The fixed frame of a pneumatic rotary table. Heights run back from its front end.

- Seat a bearing pair, 42 mm outside, at 3.4 to 17.4; an M43 × 0.5 ring clamps it from the front. Inner rings, 34 across, and hub, 33.6 across, turn freely up to 26.5.
- Clear a table back of 49 mm diameter down to 1.0, and a lever of 22.5 mm radius at 26.5 to 37.4.
- Hold two M6 stop bolts in the -y side, 38 apart at 34.5, each taking 1,760 N.
- At 46, locate the drive's 45.97 mm pilot, four M4 screws at (±25.5, ±15.2) and a 3 mm dowel at (14, 24).
- Machine mounting: spigot 53.5 h9 ending at 11, with four M6 on a 49 square there; 6.6 cross holes both ways, 43 apart at 21.5; on the three sides without bolts, a 4 H9 hole at 14.5 and slot at 35.
- Stay within 65 mm square. 1,500 a year.

The square outline, its cut corners and the shallow side reliefs are constant along the length, so an extrusion in 6061 gives them without milling. The collar and bores are then turned from both ends.

A 59 mm square leaves 2 mm outside the M6 threads, and 0.9 at its cut corners. The bearing seat ends at 17.4, just in front of the cross holes, which start at 18.2. Behind it the bore narrows to 34.4, which clears the turning hub and leaves 1.0 mm of wall beside those holes. The shoulder is recessed inside 38.5, so only the outer ring bears.

The rear pocket is 46 mm across and 20 deep. It gives the lever 0.5 mm all round and also takes the drive's pilot. Each stop bolt has at least 13 mm of wall to thread into.

The front M6 threads are full for 7 mm, then run into the cross holes. Anodising protects the outside.

The part in CadQuery (millimetres):

```python
"""Body."""

import math
import cadquery as cq

M4 = (4, 0.7)
M6 = (6, 1)
M6_CLEAR = 6.6
EDGE = 0.3
LEAD_IN = 0.5
CROSS_SINK = 0.15
PORT_SIDE, PIN_SIDES = 270, (0, 90, 180)
TABLE_H = 10.5
TABLE_GAP = 0.5
BACK_D, BACK_H = 49, 12  # the table's back runs in the collar as a labyrinth
LONG_TICK_H = 3.3
TICK_D = 1
LONG_TICK_DEPTH = 0.15
BODY_W, BODY_H, BODY_CORNER = 59, 35, 4.5
RELIEF_W, RELIEF_DEPTH = 24, 0.8
COLLAR_D, COLLAR_H = 53, 11
REGISTER_D, REGISTER_H = 53.5, 4  # h9, on the collar
BODY_TOP = COLLAR_H + BODY_H
MOUNT_PITCH, MOUNT_DEPTH = 49, 11  # M6
CROSS_PITCH, CROSS_AT = 43, COLLAR_H + 10.5
PIN_D, PIN_SLOT_L, PIN_DEPTH = 4, 6, 4  # H9
PIN_AT, PIN_SLOT_AT = COLLAR_H + 3.5, COLLAR_H + 24
STOP_PITCH, STOP_AT, STOP_L, STOP_OUT = 38, COLLAR_H + 23.5, 35, 10.3  # out 8.9 to 12.2 over the trim
DUPLEX_D = 42
DUPLEX_W = 7
DUPLEX_AT = 3.4
DUPLEX_RELIEF_D, WAIST_D, POCKET_D, POCKET_H = 38.5, 34.4, 46, 20
BACK_ROOM_D, BACK_ROOM_H = BACK_D + 2 * TABLE_GAP, BACK_H - TABLE_H
RETAINER_THREAD = (43, 0.5)
RUN_OUT_D, RUN_OUT_W = 43.2, 1  # lets the ring follow a pair that is under width
PLATE_SCREW_X = 25.5
PLATE_SCREW_Y = 15.2
DOWEL_D = 3
DOWEL_L = 8
PLATE_DOWEL = (14, 24)


def polar(r, angle):
    return r * math.cos(math.radians(angle)), r * math.sin(math.radians(angle))


def four(x, y):
    return [(x, y), (-x, y), (-x, -y), (x, -y)]


def level(z):
    """The level workplane that looks up."""
    return cq.Workplane("XY", origin=(0, 0, z))


def underside(z):
    """The level workplane that looks down; its second axis is -y."""
    return cq.Workplane(cq.Plane((0, 0, z), (1, 0, 0), (0, 0, -1)))


def side(azimuth, distance):
    """The upright workplane that looks toward azimuth; its second axis is z."""
    x, y = polar(1, azimuth)
    return cq.Workplane(cq.Plane((x * distance, y * distance, 0), (-y, x, 0), (x, y, 0)))


def revolved(points):
    """Half an axial section, as (radius, z), revolved about z."""
    return cq.Workplane("XZ").polyline(points).close().revolve(360, (0, 0, 0), (0, 1, 0))


def square_outline(width, corner, relieved=()):
    """A square with cut corners, counter-clockwise, with a shallow relief in the sides named."""
    h, points = width / 2, []
    for azimuth in (0, 90, 180, 270):
        c, s = polar(1, azimuth)
        relief = [(h, -RELIEF_W / 2 - RELIEF_DEPTH), (h - RELIEF_DEPTH, -RELIEF_W / 2), (h - RELIEF_DEPTH, RELIEF_W / 2), (h, RELIEF_W / 2 + RELIEF_DEPTH)]
        for x, y in [(h, corner - h), *(relief if azimuth in relieved else []), (h, h - corner)]:
            points.append((round(x * c - y * s, 6), round(x * s + y * c, 6)))
    return points


def drill_depth(thread, depth):
    """The tap drill goes three pitches past the thread."""
    return depth + 3 * thread[1]


def tapped(part, workplane, points, thread, depth, blind=True, sink=EDGE):
    """The part with a tapped hole at each point of the workplane."""
    d, pitch = thread
    part = part.copyWorkplane(workplane).pushPoints(points).cskHole(d, d + 2 * sink, 90, depth)
    if blind:
        part = part.copyWorkplane(workplane).pushPoints(points).hole(d - pitch, drill_depth(thread, depth))
    return part


BODY_OUTLINE = square_outline(BODY_W, BODY_CORNER, PIN_SIDES)
MOUNT_HOLES = four(MOUNT_PITCH / 2, MOUNT_PITCH / 2)
PLATE_SCREWS = four(PLATE_SCREW_X, PLATE_SCREW_Y)
STOP_XS, CROSS_XS = ((-p / 2, p / 2) for p in (STOP_PITCH, CROSS_PITCH))
PLATE_SCREW_THREAD = 10
STOP_THREAD = STOP_L - STOP_OUT  # runs out in the lever's pocket
COLLAR = [
    (COLLAR_D / 2 - EDGE, 0), (COLLAR_D / 2, EDGE), (COLLAR_D / 2, COLLAR_H - REGISTER_H - EDGE),
    (REGISTER_D / 2, COLLAR_H - REGISTER_H), (REGISTER_D / 2, COLLAR_H),
]
SEAT_MOUTH, SEAT_SHOULDER = DUPLEX_AT + RUN_OUT_W, DUPLEX_AT + 2 * DUPLEX_W
BACK_ROOM = [(BACK_ROOM_D / 2 + EDGE, 0), (BACK_ROOM_D / 2, EDGE), (BACK_ROOM_D / 2, BACK_ROOM_H)]
RETAINER_ROOM = [(RETAINER_THREAD[0] / 2, BACK_ROOM_H), (RETAINER_THREAD[0] / 2, DUPLEX_AT), (RUN_OUT_D / 2, DUPLEX_AT), (RUN_OUT_D / 2, SEAT_MOUTH)]
DUPLEX_SEAT = [
    (DUPLEX_D / 2 + 0.2, SEAT_MOUTH), (DUPLEX_D / 2, SEAT_MOUTH + LEAD_IN), (DUPLEX_D / 2, SEAT_SHOULDER), (DUPLEX_RELIEF_D / 2, SEAT_SHOULDER),
    (DUPLEX_RELIEF_D / 2 - EDGE, SEAT_SHOULDER + EDGE), (WAIST_D / 2, SEAT_SHOULDER + EDGE), (WAIST_D / 2, BODY_TOP - POCKET_H),
]
LEVER_POCKET = [(POCKET_D / 2 + LEAD_IN, BODY_TOP), (POCKET_D / 2, BODY_TOP - LEAD_IN), (POCKET_D / 2, BODY_TOP - POCKET_H)]

body = level(COLLAR_H).polyline(BODY_OUTLINE).close().extrude(BODY_H).faces("|Z").edges().chamfer(EDGE)
body = body.union(revolved([(0, 0), *COLLAR, (0, COLLAR_H)]))
body = body.cut(revolved([(0, 0), *BACK_ROOM, *RETAINER_ROOM, *DUPLEX_SEAT, *LEVER_POCKET[::-1], (0, BODY_TOP)]))
body = tapped(body, level(BODY_TOP), PLATE_SCREWS, M4, PLATE_SCREW_THREAD)
body = body.copyWorkplane(level(BODY_TOP)).pushPoints([PLATE_DOWEL]).hole(DOWEL_D, DOWEL_L / 2)
body = tapped(body, underside(COLLAR_H), MOUNT_HOLES, M6, MOUNT_DEPTH)  # a full thread for 7, then it runs into the cross holes
for azimuth in (PORT_SIDE, *PIN_SIDES):
    body = (
        body.copyWorkplane(side(azimuth, BODY_W / 2))
        .pushPoints([(x, CROSS_AT) for x in CROSS_XS])
        .cskHole(M6_CLEAR, M6_CLEAR + 2 * CROSS_SINK, 90, BODY_W / 2)
    )
for azimuth in PIN_SIDES:
    pins = (
        side(azimuth, BODY_W / 2 - RELIEF_DEPTH)
        .pushPoints([(0, PIN_AT)])
        .circle(PIN_D / 2)
        .pushPoints([(0, PIN_SLOT_AT)])
        .slot2D(PIN_SLOT_L, PIN_D, 90)
        .extrude(-PIN_DEPTH)
    )
    body = body.cut(pins)
body = tapped(body, side(PORT_SIDE, BODY_W / 2), [(x, STOP_AT) for x in STOP_XS], M6, STOP_THREAD, blind=False)
index_line = (  # index line of the scale
    level(0)
    .pushPoints([polar((COLLAR_D + TICK_D) / 2 - LONG_TICK_DEPTH, PORT_SIDE)])
    .circle(TICK_D / 2)
    .extrude(LONG_TICK_H)
)
body = body.cut(index_line)

result = body
```
